This is the floor inside the cabinet of an inspection cart; it carries the electronics and closes the cabinet below. 50 a year.

All positions are from the floor's middle, x along and y to the rear, in mm.
- It lies on a welded tube frame: inner edges at x ±558 and y ±353, and a cross tube at x 150.
- The skin's inside is 1277 x 827 with corners of R58.5.
- Posts 40 mm square pass through: at x ±504, centred on y ±393.5, and one at x 0, y -375.
- Control box, 15 kg: M5 screws at x -20 and 320, y -110 and 190.
- Workstation, 10 kg, in a holder: M5 at x -350, y -210 and -50.
- Earth terminals, M5: (-20, 280), (-475, -315), (475, -315).
- Screws are driven from above; nobody can hold a nut below.

One flat sheet of DC01, laser cut, covers the whole frame and is welded to it; the tubes do the stiffening, so it needs no folds. It measures 1275 x 825 mm with R57.5 corners, 1 mm clear of the skin all round, so that the shells close round it even when the welded frame is slightly out.

Five notches, 41 mm wide, let the posts through with 0.5 mm on each side. The one for the centre post is deeper, 58 mm, because that post stands further in.

The sheet is 2 mm thick. The workstation's 100 N in the middle of the larger 688 x 707 mm bay sags it about 2 mm with welded edges; half the thickness would be an eighth as stiff in bending. It is also enough for self-clinching M5 nuts, which answer the lack of access from below: nine 6.4 mm holes take them, all cut in the same laser run as the outline.

The model, in CadQuery:

```python
"""Floor."""

import cadquery as cq

BODY_L = 1280
BODY_W = 830
BODY_R = 60
SKIN = 1.5
TUBE = 40
POST_Y = BODY_W / 2 - SKIN - TUBE / 2
FLOOR_T = 2
CLINCH_HOLE = 6.4
OPENING_W = 968
POST_X = OPENING_W / 2 + TUBE / 2
DOOR_DEEP = 20
CENTRE_POST_Y = DOOR_DEEP + TUBE / 2 - BODY_W / 2
EARTH_POINTS = {"frame": (-20, 280), "left door": (-475, -315), "right door": (475, -315)}  # in the floor
BOX_PLACE = (150, 40)
BOX_FEET = (340, 300)
PC_PLACE = (-350, -130)
HOLDER_PITCH = 160

BOX_SCREWS = [(BOX_PLACE[0] + a * BOX_FEET[0] / 2, BOX_PLACE[1] + b * BOX_FEET[1] / 2) for a in (-1, 1) for b in (-1, 1)]
HOLDER_SCREWS = [(PC_PLACE[0], PC_PLACE[1] + side * HOLDER_PITCH / 2) for side in (-1, 1)]

gap = TUBE / 2 + 0.5

corner_notches = (
    cq.Workplane("XY")
    .pushPoints([(a * POST_X, b * POST_Y) for a in (-1, 1) for b in (-1, 1)])
    .rect(2 * gap, 2 * gap)
    .extrude(FLOOR_T)
)
centre_notch = cq.Workplane("XY", origin=(0, -BODY_W / 2, 0)).box(
    2 * gap, BODY_W / 2 + CENTRE_POST_Y + gap, FLOOR_T, centered=(True, False, False)
)
holes = (
    cq.Workplane("XY")
    .pushPoints(BOX_SCREWS + HOLDER_SCREWS + list(EARTH_POINTS.values()))
    .circle(CLINCH_HOLE / 2)
    .extrude(FLOOR_T)
)

result = (
    cq.Workplane("XY")
    .box(BODY_L - 2 * (SKIN + 1), BODY_W - 2 * (SKIN + 1), FLOOR_T, centered=(True, True, False))
    .edges("|Z")
    .fillet(BODY_R - SKIN - 1)
    .cut(corner_notches)
    .cut(centre_notch)
    .cut(holes)
)
```
